Design the body of a splash-proof electrical box for a robot's wet hull. Separate end plates and a flat lid close it. Positions are x, y from the box's centre.

- End plates are 156 mm wide and carry cable fittings up to 73 mm above the base; the body is 260 mm long.
- It sits on rails with M6 threads at (±60, -25) and (±60, 105).
- Units on M4 studs: (56, -106), (56, -44), (56, -5), (56, 55), (26, -88), (-42, -88), (±20, 78). The tallest is 54 mm.
- A circuit board on M3 standoffs: (-43 and 27, -47 and 53).
- The lid takes six M4 screws at x = ±90.5, y = 0 and ±118, and seals on a gasket.
- Driver brackets stand 130 mm either side; their feet reach in to 101 mm at the base.
- Light and corrosion-resistant; 60 a year.

One sheet can make the floor, both sides and the lid's seat, which leaves only the end plates to weld. The shell is 2 mm 5052 aluminium: it folds without cracking, welds well, and resists the wet hull without paint.

It is a channel 160 mm wide outside and 84 mm high, which clears the tallest unit and the upper cable fittings. The top edges turn outward as 19 mm lips. They carry the gasket, and they keep the lid's screws outside the dry space, so a leaking thread drips into the hull. At 99 mm from the middle they stay 31 mm from the brackets.

The lips have 5.4 mm holes for clinch nuts, since 2 mm is too thin to tap for M4. In the floor are 4 mm holes for clinch studs and 4.2 mm holes for standoffs, so the units' fixings fill their own holes. The standoffs are tapped through, so the board's screws are set in thread lock, which seals their bores. Only the four 6.6 mm rail holes need sealing washers.

The model, in build123d:

```python
"""Box shell."""

from build123d import *

SIDES = {-1: "right", 1: "left"}
CLEAR = {3: 3.4, 4: 4.5, 5: 5.5, 6: 6.6, 8: 9, 10: 11, 12: 12.5}  # clearance hole of each thread
CLINCH_HOLE = {"stud M4": 4, "standoff M3": 4.2, "nut M4": 5.4, "nut M5": 6.4}  # holes for self-clinching parts
sheet_t, bend_r = 2, 2
rail_inner_x = 60
rear_rail_y, rear_rail_off = 250, 65
box_half = 80
box_l = 260
box_y = 210
box_h = 84
box_lip = 19
lid_screws = [(s * (box_half + 10.5), y) for s in SIDES for y in (-118, 0, 118)]
gland_x = 56
fuse_at, contactor_at, converter_at, bus_at = (gland_x, 135), (gland_x, 235), (-8, 122), (0, 288)
fuse_ears = (0, 31)
contactor_ears = (0, 30)
converter_ears = (34, 0)
bus_ears = (20, 0)
box_studs = [(x + s * dx, y + s * dy) for (x, y), (dx, dy) in ((fuse_at, fuse_ears), (contactor_at, contactor_ears), (converter_at, converter_ears), (bus_at, bus_ears)) for s in SIDES]
board_at = (-8, 213)
board_holes = [(x, y) for x in (-35, 35) for y in (-50, 50)]


def rounded(points):
    """A polygon; a third number rounds that corner."""
    with BuildSketch() as sketch:
        with BuildLine():
            Polyline(*[p[:2] for p in points], close=True)
        make_face()
        for x, y, r in (p for p in points if len(p) > 2):
            fillet(sketch.vertices().sort_by_distance((x, y, 0))[0], r)
    return sketch.sketch


def beside(line, gap):
    """The corners of a line that runs gap to the left of this one."""
    spots = [Vector(*p) for p in line]
    normals = [Vector(a.Y - b.Y, b.X - a.X).normalized() for a, b in zip(spots, spots[1:])]
    mitres = [(a + b) / (1 + a.dot(b)) for a, b in zip([normals[0], *normals], [*normals, normals[-1]])]
    return [tuple(p + m * gap)[:2] for p, m in zip(spots, mitres)]


def bent(line, t=sheet_t, r=bend_r):
    """The section of a sheet that lies to the left of the line, with an inside radius at each bend."""
    other = beside(line, t)
    lefts = [(b[0] - a[0]) * (c[1] - b[1]) > (b[1] - a[1]) * (c[0] - b[0]) for a, b, c in zip(line, line[1:], line[2:])]
    near = [(*p, r + t * left) for p, left in zip(line[1:], lefts)]
    far = [(*p, r + t * (not left)) for p, left in zip(other[1:], lefts)]
    return rounded([line[0], *near, line[-1], other[-1], *far[::-1], other[0]])


lip = box_half + box_lip
under = box_h - sheet_t
with BuildPart() as shell:
    extrude(Plane.XZ * bent([(-lip, under), (-box_half, under), (-box_half, 0), (box_half, 0), (box_half, under), (lip, under)]), box_l / 2, both=True)
    with Locations(*[(x, y, box_h) for x, y in lid_screws]):
        Hole(CLINCH_HOLE["nut M4"] / 2)
    with Locations((0, -box_y, sheet_t)):
        with Locations(*[(s * rail_inner_x, rear_rail_y + t * rear_rail_off) for s in SIDES for t in SIDES]):
            Hole(CLEAR[6] / 2)
        with Locations(*box_studs):
            Hole(CLINCH_HOLE["stud M4"] / 2)
        with Locations(board_at), Locations(*board_holes):
            Hole(CLINCH_HOLE["standoff M3"] / 2)

result = shell.part
```
